- Clear cover for the lamp at the tip of a drone's arm. It must show the light outward and towards the ground, and shed rain.
- It fits over a round flange, 50 mm across and 4 mm high, on the end of a 50 mm tube, and is glued to it.
- The lamp board, 40 mm across with its LEDs, lies flush with the flange's outer face.
- The arm is level in flight; one side of the cover always faces down.
- A motor's rim turns 44 mm above the tube's axis and reaches 8 mm past the tube's end.
- Knocks in the van and on branches; sun and rain.
- 480 a year.

A clear, hollow shape with a side lobe, needed 480 times a year, is a job for a mould. Polycarbonate takes the knocks; it must be a UV-stabilised grade, as the plain one yellows and turns brittle in the sun.

The rim is 56 mm across, 28 mm from the axis, so it keeps well below the motor. Its 50.4 mm recess drops over the flange, 4 mm deep, and a ledge inside comes to rest on the flange's face and leaves the board free. Neutral-cure silicone of the alkoxy type, all the way round in the gap between recess and flange, holds the cover and keeps the rain out; it doesn't attack polycarbonate, while the oxime type can crack it.

A 42 mm dome, 26 mm high with an 11 mm crown radius, throws light outward and sideways. A hollow tab, 20 mm wide, reaches 40 mm from the axis on the lower side and leads light toward the ground.

Most walls are 2.5 to 2.8 mm with 1° of draft. All hollows open toward the tube, so a plain two-part mould releases them, parting at the rim. The ledge thickens the rim to 5 mm for a short height; I accept a slower cooling there.

The part in build123d (millimetres):

```python
"""Lamp lens. z = 0 is the tube's end; z points outward along the tube's axis, and +x down to the ground."""

from build123d import *

TUBE_D = 50
LAMP_FLANGE = 4
LAMP_BOARD_D = 40
LENS_D, LENS_RIM, LENS_DOME_D, LENS_LONG, LENS_CROWN, LENS_TAB = 56, 10, 42, 26, 11, (40, 20, 14)
LENS_WALL, LENS_DRAFT, LENS_PLAY = 2.5, 1, 0.4


def lens_dome(inset):
    with BuildPart() as dome:
        with BuildSketch():
            Circle(LENS_DOME_D / 2 - inset)
        extrude(amount=LENS_LONG - inset, taper=LENS_DRAFT)
        fillet(dome.edges().sort_by(Axis.Z)[-1], LENS_CROWN - inset)
    return dome.part


length, wide, high = LENS_TAB
with BuildPart() as lens:
    with BuildSketch():
        Circle(LENS_D / 2)
    extrude(amount=LENS_RIM, taper=LENS_DRAFT)
    add(lens_dome(0))
    # the tab leads light toward the ground
    with BuildSketch():
        RectangleRounded(length, wide, 5, align=(Align.MIN, Align.CENTER))
    extrude(amount=high, taper=LENS_DRAFT)
    add(lens_dome(LENS_WALL), mode=Mode.SUBTRACT)
    for d, depth in ((TUBE_D + LENS_PLAY, LAMP_FLANGE), (LAMP_BOARD_D + 6, LENS_RIM - LENS_WALL)):
        with BuildSketch():
            Circle(d / 2)
        extrude(amount=depth, taper=LENS_DRAFT, mode=Mode.SUBTRACT)
    with BuildSketch():
        with Locations((LENS_D / 2, 0)):
            RectangleRounded(length - LENS_D / 2 - LENS_WALL, wide - 2 * LENS_WALL, 2.5, align=(Align.MIN, Align.CENTER))
    extrude(amount=high - LENS_WALL, taper=LENS_DRAFT, mode=Mode.SUBTRACT)
    with BuildSketch():
        Rectangle(TUBE_D / 2 - 1.2, wide - 2 * LENS_WALL, align=(Align.MIN, Align.CENTER))
    extrude(amount=high - LENS_WALL, taper=LENS_DRAFT, mode=Mode.SUBTRACT)

result = lens.part
```
